Between a robot's elbow and its rolling forearm sits the housing of the roll drive. Datum: roll axis and the rear joint face; x forward, z up.

Behind is the elbow casting, with M5 threads at y ±41, z ±31, and reamed 5 mm holes, 6 deep, at y ±41, z -42, for dowels pressed into this housing. The reducer's flange is 84 across with twelve M3 on a 74 circle, and seats at x 27; its 64 body points to the rear. The forearm's nose, 82 across, turns inside the front end, and the forearm's body begins at x 86.5. Underneath, at x 57, y 0, the nose has a reamed 4 mm hole for the gauge pin that zeroes the roll. Four M4 standoffs for the motor go into the rear face at y ±41, z 0 and 17.

The outside continues the elbow, 107 wide and from z -63 to 47 at the rear, into the forearm, about 117 wide and ±47 high. A rubber pad, 40 × 10 × 4, stops the folding elbow at x 73, z -48 underneath. Loads: 96 N m in pitch, 34 in roll. Yearly need: 500.

The outside changes section along its length while the inside is plain bores, so I cast the skin and machine the rest. Sand casting in A356 suits 500 a year, with one core forming both ends.

The housing is 85 long and stops 1.5 mm short of the forearm. The front bore is 86, which gives the 82 nose 2 mm all round, and it leaves about 4.7 mm of wall at the top, 0.7 of it from the draft. At x 27 it steps down to a 64 seat that centres the reducer.

The four M5 screws sit in the corners outside the bore, sunk so that they clamp 40 mm. In pitch they see 96 N m / 62 mm = 1.5 kN on two screws, well under their preload. The dowels set the position.

The stop pad lies in a shallow milled recess with 5 mm of metal left above it. A reamed 4 mm hole nearby takes a gauge pin for zeroing the roll.

CAD program (build123d, mm):

```python
"""Housing of J4, the roll joint. The origin is on the elbow's axis: the rear joint face is at x 103, the roll axis at z 10."""

import math
from bisect import bisect
from collections import namedtuple
from functools import cache
from itertools import accumulate
from build123d import *

ELBOW_OFFSET = 10
STOP_PAD = (40, 10, 4)
ORIGIN_PIN = 4  # a gauge pin through this housing into the forearm's nose zeroes the roll
J4_ORIGIN = 160
LEAD_IN = 0.5
DRAFT = 1.5
PITCH = {3: 0.5, 4: 0.7, 5: 0.8, 6: 1.0, 8: 1.25}
CLEAR = {3: 3.4, 4: 4.5, 5: 5.5, 6: 6.6, 8: 9}
COUNTERBORE = {3: 6, 4: 8, 5: 10}
Reducer = namedtuple("Reducer", "size od flange pcd count screw body back reach out_d out_pcd out_count out_screw bore in_d in_pcd in_length")
J4_UNIT = Reducer(17, 84, 7, 74, 12, 3, 64, 28.5, 20, 54, 40, 12, 3, 22, 34, 28, 7)
ELBOW_R, ELBOW_HALF, ELBOW_FRONT, J4_FRONT = 58, 53.5, 103, 188
ELBOW_ROWS = [(0, -58, 58, ELBOW_HALF, 9, 9), (35, -57, 57, ELBOW_HALF, 7, 7), (70, -55, 57, ELBOW_HALF, 5.5, 5.5), (103, -53, 57, ELBOW_HALF, 5, 5), (145, -43, 57, 54.5, 4.3, 4.3), (195, -37, 57, 59, 4, 4)]
J4_SEAT = 130
J4_BOLTS = [(y, z) for y in (-41, 41) for z in (-31, 31)]
J4_DOWELS, DOWEL, DOWEL_IN = [(y, -42) for y in (-41, 41)], (5, 12), 7
J4_SPACERS = [(y, z) for y in (-41, 41) for z in (0, 17)]
SPACER_STUD = 8
J4_PAD_X, J4_PAD_Z = 176, -38  # stops the elbow as it folds
CENTRE = [(0, 0)]


def sin(degrees):
    return math.sin(math.radians(degrees))


def cos(degrees):
    return math.cos(math.radians(degrees))


def tan(degrees):
    return math.tan(math.radians(degrees))


def level(z, x=0, y=0, way=1):
    return Plane((x, y, z), x_dir=(1, 0, 0), z_dir=(0, 0, way))


def across(x, y=0, z=0, way=1):
    return Plane((x, y, z), x_dir=(0, way, 0), z_dir=(way, 0, 0))


def reverse(plane):
    return Plane(plane.origin, x_dir=plane.x_dir, z_dir=-plane.z_dir)


def spun(face, angle):
    return Plane(face.location * Rot(Z=angle))


def polar(pcd, angles):
    return [(pcd / 2 * cos(a), pcd / 2 * sin(a)) for a in angles]


def circle(pcd, count, start=None):
    """A bolt circle; without a start, it straddles both axes."""
    start = 180 / count if start is None else start
    return polar(pcd, (start + 360 * k / count for k in range(count)))


Holes = namedtuple("Holes", "face spots d depth kind through sink", defaults=("drill", True, None))  # sink: diameter and depth of a counterbore


def tapped(face, spots, size, depth, through=False, sink=None):
    return Holes(face, spots, size, depth, "tap", through, sink)


def clearance(face, spots, size, depth, sunk=0):
    return Holes(face, spots, CLEAR[size], depth, sink=(COUNTERBORE[size], sunk) if sunk else None)


def reamed(face, spots, d, depth, all_the_way=False, sink=None):
    return Holes(face, spots, d, depth, "ream", all_the_way, sink)


def pilot_depth(holes):
    """How deep the drill goes at full diameter, ahead of a tap or reamer."""
    return holes.depth + (0 if holes.through or holes.kind == "drill" else 3 * PITCH[holes.d] if holes.kind == "tap" else 1)


def pilot_drill(holes):
    return round(holes.d - {"tap": PITCH.get(holes.d), "ream": 0.2, "drill": 0}[holes.kind], 2)


def rod(face, d, length):
    """A cylinder that stands on a face, or goes into it if the length is negative."""
    return Solid.make_cylinder(d / 2, abs(length), face if length > 0 else reverse(face))


def block(x, y, z):
    (x0, x1), (y0, y1), (z0, z1) = sorted(x), sorted(y), sorted(z)
    return Solid.make_box(x1 - x0, y1 - y0, z1 - z0, Plane((x0, y0, z0)))


def spot_on(face, spot):
    return Plane(face.from_local_coords(spot), x_dir=face.x_dir, z_dir=face.z_dir)


def cut(*tools):
    add(list(tools), mode=Mode.SUBTRACT)


def drill(*patterns):
    """Cuts patterns of holes into the part being built."""
    tools = []
    for holes in patterns:
        tool = rod(Plane.XY, holes.d, -holes.depth)
        if pilot_depth(holes) > holes.depth:
            tool += rod(Plane.XY, pilot_drill(holes), -pilot_depth(holes))
        if holes.sink:
            tool += rod(Plane.XY, holes.sink[0], -holes.sink[1])
        tools += [spot_on(holes.face, spot).location * tool for spot in holes.spots]
    cut(*tools)


def outline(points, radius=0):
    with BuildSketch() as sketch:
        area = sum(a[0] * b[1] - a[1] * b[0] for a, b in zip(points, points[1:] + points[:1]))
        Polygon(*(points if area > 0 else points[::-1]), align=None)
        if radius:
            fillet(sketch.vertices(), radius)
    return sketch.sketch


def panel(width, height, radius):
    return window((-width / 2, width / 2), (-height / 2, height / 2), radius)


def window(x, y, radius):
    return outline([(x[0], y[0]), (x[1], y[0]), (x[1], y[1]), (x[0], y[1])], radius)


def prism(sketch, face, length):
    return Solid.extrude(face * sketch.face(), face.z_dir * length)


def turned(profile, *patterns):
    with BuildPart() as part:
        revolve(Plane.XZ * outline(profile).face(), Axis.Z)
        if patterns:
            drill(*patterns)
    return part.part


Bore = namedtuple("Bore", "face d depth fit", defaults=(False,))  # fit: a seat to H7, with a lead-in


def bore(*seats):
    for seat in seats:
        r = seat.d / 2
        mouth = [(r, -LEAD_IN), (r + LEAD_IN, 0)] if seat.fit else [(r, 0)]
        cut(seat.face.location * turned([(0, -seat.depth), (r, -seat.depth), *mouth, (0, 0)]))


def section(place, row):
    """A closed section through a row: station, low, high, half width and two exponents of fullness."""
    station, low, high, half, n, m = row
    steps, edges = 16, []
    fine = [(math.copysign(abs(cos(a / 4)) ** (2 / n), cos(a / 4)), sin(a / 4) ** (2 / m) if 0 < a < 720 else 0) for a in range(721)]
    run = [0, *accumulate(math.dist(a, b) + 1 / 400 for a, b in zip(fine, fine[1:]))]
    marks = [(bisect(run, s := run[-1] * k / steps) - 1, s) for k in range(1, steps)]
    unit = [fine[0], *([a + (b - a) * (s - run[i]) / (run[i + 1] - run[i]) for a, b in zip(fine[i], fine[i + 1])] for i, s in marks), fine[-1]]
    taper = [(v - 0.5) * half * tan(DRAFT) for _, v in unit]  # from the parting in the middle, round the joint's end too
    for side in (1, -1):
        points = [Vector(place(station + t * max(-station, 0) / ELBOW_R, (low + high) / 2 + side * u * ((high - low) / 2 - t), side * v * half)) for (u, v), t in zip(unit, taper)]
        edges.append(Edge.make_spline(points, [points[1] - points[0], points[-1] - points[-2]], parameters=list(range(steps + 1)), scale=False))
    return Wire(edges)


def lofted(place, rows):
    sections = [section(place, row) for row in rows]
    ends = [Face(Wire([half, Edge.make_line(half @ 1, half @ 0)])) for wire in (sections[0], sections[-1]) for half in wire.edges()]
    return Solid(Shell([*Shell.make_loft(sections).faces(), *ends]))


def round_end(row, length, dome):
    """Rows that close a skin round a joint's axis; dome draws the sides in too."""
    station, low, high, half, n, m = row
    mid = (low + high) / 2
    return [(station + length * cos(a), mid + (low - mid) * sin(a), mid + (high - mid) * sin(a), half * (1 - dome * cos(a) ** 4), n, m) for a in range(78, 0, -12)]


def even(rows, count):
    """Rows at even steps, on curves that pass through the given ones without overshooting."""
    steps = [math.hypot(b[0] - a[0], max(abs(v - u) for u, v in zip(a[1:4], b[1:4]))) for a, b in zip(rows, rows[1:])]
    rates = [[(v - u) / h for u, v in zip(a, b)] for a, b, h in zip(rows, rows[1:], steps)]
    slopes = [rates[0], *([2 * p * q / (p + q) if p * q > 0 else 0 for p, q in zip(a, b)] for a, b in zip(rates, rates[1:])), rates[-1]]
    run, out = [0, *accumulate(steps)], []
    for i in range(count):
        s = run[-1] * i / (count - 1)
        k = min(bisect(run, s), len(steps)) - 1
        t, h = (s - run[k]) / steps[k], steps[k]
        out.append([(1 + 2 * t) * (1 - t) ** 2 * a + t * (1 - t) ** 2 * h * p + t * t * (3 - 2 * t) * b + t * t * (t - 1) * h * q
                    for a, b, p, q in zip(rows[k], rows[k + 1], slopes[k], slopes[k + 1])])
    return out


def inset(rows, wall):
    out = []
    for k, (station, low, high, half, n, m) in enumerate(rows):
        a, b = rows[max(k - 1, 0)], rows[min(k + 1, len(rows) - 1)]
        thick = [wall * math.hypot(1, (b[i] - a[i]) / (b[0] - a[0])) for i in (1, 2, 3)]
        out.append((station, low + thick[0], high - thick[1], half - thick[2], n, m))
    return out


@cache
def elbow_skin(wall=0):
    rows = inset(ELBOW_ROWS, wall)
    rows = round_end(rows[0], wall - ELBOW_R, 0.03)[::-1] + rows
    return lofted(lambda s, u, y: (s, y, u), even(rows, 20))


J4_AT = across(J4_SEAT, 0, ELBOW_OFFSET)
J3_FOLDED_STOP = spun(level(J4_PAD_Z, J4_PAD_X, way=-1), 90)


def flange_spots(unit):
    return circle(unit.pcd, unit.count)


def j4_housing_body(stock=0):
    with BuildPart() as housing:
        add(elbow_skin())
        add(block((ELBOW_FRONT - stock, J4_FRONT + stock), (-90, 90), (-90, 90)), mode=Mode.INTERSECT)
    return housing.part


J4_MOUTH, J4_BACK = across(J4_FRONT, 0, ELBOW_OFFSET), across(ELBOW_FRONT, 0, ELBOW_OFFSET, -1)
J4_BOLT_GRIP = 40
J4_BORES = [Bore(J4_MOUTH, J4_UNIT.od + 2, J4_FRONT - J4_SEAT), Bore(J4_AT, J4_UNIT.body, J4_SEAT - ELBOW_FRONT + 1, True)]
J4_HOLES = [clearance(J4_MOUTH, J4_BOLTS, 5, J4_FRONT - ELBOW_FRONT, J4_FRONT - ELBOW_FRONT - J4_BOLT_GRIP),
            tapped(J4_BACK, flange_spots(J4_UNIT), 3, J4_SEAT - ELBOW_FRONT, True, (4, 17)),
            tapped(J4_BACK, J4_SPACERS, 4, SPACER_STUD + 1.5), reamed(J4_BACK, J4_DOWELS, DOWEL[0], DOWEL_IN),
            reamed(level(J4_PAD_Z - 5, J4_ORIGIN, way=-1), CENTRE, ORIGIN_PIN, 10.5, True, (7, 3))]
J4_PAD_SEAT = panel(STOP_PAD[0] + 3, STOP_PAD[1] + 2, 4)

with BuildPart() as housing:
    add(j4_housing_body())
    cut(prism(J4_PAD_SEAT, J3_FOLDED_STOP, STOP_PAD[2]))
    bore(*J4_BORES)
    drill(*J4_HOLES)

result = housing.part
```
